A mobile robot lifts itself with a telescopic mast. One upright on each side guides the first stage through 550 mm of travel. Heights are from the upright's foot, depths from its face towards the stage.

- The stage carries 22 x 7 mm ball bearings in pairs, 43.7 mm across their outer edges, running at depths of 4.1 to 11.1 mm. The highest stands at 170.2 mm when lowered.
- A tongue on the stage, 33 mm wide, ends in a head 42.4 mm wide from depth 3.6 mm. The upright must hold that head, so that the stage can't pull away.
- Straps on both sides of the foot take 4.8 mm rivets at depth 16.5 mm, heights 10.2, 27.2 and 44.2 mm.
- A spring coil, 56 mm across and 38 wide, turns at depth 48.4 mm, height 724 mm. Its tape runs down inside.
- A cheek on each side carries the coil. It is held by the top stop's cross screw, at depth 10.5 mm, height 736 mm, and by an M3 screw in the upright's wall at depth 16.5 mm, height 675.2 mm. A guard on the back takes two more M3 screws, 19 mm apart, at height 676.2 mm.
- Load: 100 N m at the foot, in the plane of the bearings.
- Four a year.

The bearings need two parallel walls and the head needs something to hook behind. A slotted box gives both. For four a year I saw it from stock 50.8 x 25.4 x 3.2 mm tube in 6061-T6; a special extrusion would need a die.

The inside is 44.4 mm wide, which leaves the bearings 0.35 mm on each side. A 35.4 mm slot along the whole face passes the tongue and leaves lips of 4.5 mm to hold the head.

The length is 754 mm. A cross hole at 736 mm takes a screw and spacer that the top bearing meets: 170.2 + 550 + 11, plus the spacer's radius.

The coil dips 5 mm into the back, so a 40 x 40 mm window is routed there; the back stays whole above and below it. The rivets' inner heads stay 1.2 mm behind the bearings.

At the foot, through the rivet holes, 100,000 N mm / 4,300 mm³ = 23 MPa.

CAD program (build123d, mm):

```python
"""Upright. A tube with a slot all along the face that looks to -y. Its foot lies at z = 105.8 and its slotted face at y = 67.2; depths run along +y."""

from build123d import *

TUBE, TALL, WALL = 25.4, 50.8, 3.2          # 1 x 1, 2 x 1 and 2 x 2 inch tube, 1/8 inch wall
SHEET = 3
RIVET_HOLE = 4.9
M3 = 3
M4 = 4
M5 = 5
M6 = 6
M8 = 8
NO_10 = 4.83
FREE = {M3: 3.4, M4: 4.5, M5: 5.5, M6: 6.6, M8: 8.4, NO_10: 5.1}
SPACER_D = 9.5
RAIL_Z = 55
RAIL_TOP = RAIL_Z + TALL
STAGE_TRAVEL = 550
MAST_TOP = 860
CHANNEL_DEPTH = 30
CARRIAGE_T = 8
SLIDE_PLAY = 0.4
CHANNEL_Y = TALL / 2 + CARRIAGE_T + SLIDE_PLAY          # the tips of the first stage's flanges
CHANNEL_OUT = CHANNEL_Y + CHANNEL_DEPTH
UPRIGHT_Y = CHANNEL_OUT + SHEET + SLIDE_PLAY            # the uprights' slotted faces
UPRIGHT_OUT = UPRIGHT_Y + TUBE
GUIDE_D = 22
TRACK_PLAY = 0.35
TRACK_X = TALL / 2 - WALL - TRACK_PLAY - GUIDE_D / 2
STAGE_GUIDES = [(TRACK_X, 126), (-TRACK_X, 132), (TRACK_X, 270), (-TRACK_X, 276)]
LIP = 4.5
SLOT_HALF = TALL / 2 - WALL - LIP
BEHIND_TRACK = UPRIGHT_Y + 16.5                         # the straps' and cheeks' holes lie here, where no bearing runs
MAST_STRAP_UP = [(BEHIND_TRACK, z) for z in (116, 133, 150)]
SPOOL_Z = 830
SPOOL_WINDOW = 40
CHEEK_SCREW = (BEHIND_TRACK, 781)
STAGE_STOP = (UPRIGHT_Y + 10.5, STAGE_GUIDES[3][1] + STAGE_TRAVEL + GUIDE_D / 2 + SPACER_D / 2)      # a guide bearing meets the spacer on this screw
GUARD_SCREWS = [(x, 782) for x in (-9.5, 9.5)]
ON_FLOOR = (Align.CENTER, Align.CENTER, Align.MIN)


def block(x0, x1, y0, y1, z0, z1, mode=Mode.ADD):
    with Locations((x0, y0, z0)):
        Box(x1 - x0, y1 - y0, z1 - z0, align=(Align.MIN,) * 3, mode=mode)


def bore(points, way, d, depth):
    """Holes that enter the open part at these points."""
    with Locations(*[Plane(origin=p, z_dir=way).location for p in points]):
        Cylinder(d / 2, depth, align=ON_FLOOR, mode=Mode.SUBTRACT)


def tube(plane, w, h, length):
    with BuildSketch(plane) as section:
        Rectangle(w, h)
        Rectangle(w - 2 * WALL, h - 2 * WALL, mode=Mode.SUBTRACT)
    extrude(section.sketch, length)


with BuildPart() as part:
    tube(Plane((0, UPRIGHT_Y + TUBE / 2, RAIL_TOP)), TALL, TUBE, MAST_TOP - RAIL_TOP)
    block(-SLOT_HALF, SLOT_HALF, UPRIGHT_Y, UPRIGHT_Y + WALL, RAIL_TOP, MAST_TOP, Mode.SUBTRACT)
    with BuildSketch(Plane.XZ.offset(-UPRIGHT_OUT)):
        with Locations((0, SPOOL_Z)):
            RectangleRounded(SPOOL_WINDOW, SPOOL_WINDOW, 3.5)
    extrude(amount=WALL, mode=Mode.SUBTRACT)
    for e in (-1, 1):
        bore([(e * TALL / 2, *p) for p in MAST_STRAP_UP], (-e, 0, 0), RIVET_HOLE, WALL)
        bore([(e * TALL / 2, *CHEEK_SCREW)], (-e, 0, 0), M3, WALL)
        bore([(e * TALL / 2, *STAGE_STOP)], (-e, 0, 0), FREE[M5], WALL)
    bore([(x, UPRIGHT_OUT, z) for x, z in GUARD_SCREWS], (0, -1, 0), M3, WALL)

result = part.part
```
